A child sticks a 30 × 25 mm solar panel onto a toy car's deck with this piece. The datum is the centre of the panel's back, x along its 30 mm side. Solder joints 2 mm across and 1.3 mm high stand at (-9, 11.2) and (12.5, 2.8); leads 1.35 mm thick leave the first toward -x and the second toward +x, and must not be squeezed. The deck touches only along a flat spine from y = -6 to y = 4, with twelve 1.65 mm holes through it under the panel and a window on either side. A motor clamp reaches to x = -14.8. The panel may be pressed with 40 N, and sun heats it to 50 °C. Output is 200,000 kits a year.

Double-sided foam tape needs no liquid glue and no tool, and a steel-rule die cuts it in one stroke. Its 3 mm thickness takes the 1.3 mm joints and the 1.35 mm leads under the panel without squeezing them, provided that the foam is firm enough for a press on the panel.

The pad is 29 × 23 mm, set 1 mm toward -y. It ends at x = -14.5, 0.3 mm clear of the motor's clamp, and covers nearly the whole panel. Two notches, cut with a 4.4 mm square round each joint, open to the pad's side and end so that the leads can leave. Corners are rounded 0.5 mm.

Only the spine carries load, about 250 mm² after its holes and the notch, so 40 N gives 0.16 MPa. The second lead lies over the spine with 3 - 1.35 = 1.65 mm below it, so the foam must give less than 55% there. A press on the panel's centre is 1 mm off the spine's middle, toward this lead, which raises the pressure at the spine's edge to about 0.16 × (1 + 6 × 1 / 10) = 0.26 MPa, and the notch adds a little. Soft polyurethane foam can give more: the tape must be a firm closed-cell foam, such as dense polyethylene, that needs at least 0.3 MPa to be pressed to half its thickness. A press on the panel's long edge, beyond the spine, tends to peel the foam, and on the +y side to squeeze the second lead. That case and the adhesive at 50 °C need a test.

The part in OpenSCAD (millimetres):

```openscad
// Adhesive pad. Notches in its +y side and its +x end leave the solder joints and the leads free.
//
// The origin is the middle of the face on the deck, with +z toward the panel; the panel's centre lies at y = PANEL_Y.

$fn = 96;

PLUS_PAD = [-9, 11.2];  // solder pads on the back
MINUS_PAD = [12.5, 2.8];
PAD_L = 29;
PAD_W = 23;
PAD_T = 3;
PAD_CORNER = 0.5;
NOTCH_W = 4.4;  // in the pad's edge, round each solder joint
PANEL_Y = 1;

// Rounds the outer corners, then the inner ones.
module round_corners(r) {
    offset(r = -r) offset(delta = r)
        offset(r = r) offset(delta = -r)
            children();
}

module outline() {
    difference() {
        square([PAD_L, PAD_W], center = true);
        for (p = [PLUS_PAD, MINUS_PAD])
            translate([p.x, PANEL_Y + p.y])
                square(NOTCH_W, center = true);
    }
}

linear_extrude(height = PAD_T)
    round_corners(PAD_CORNER)
        outline();
```
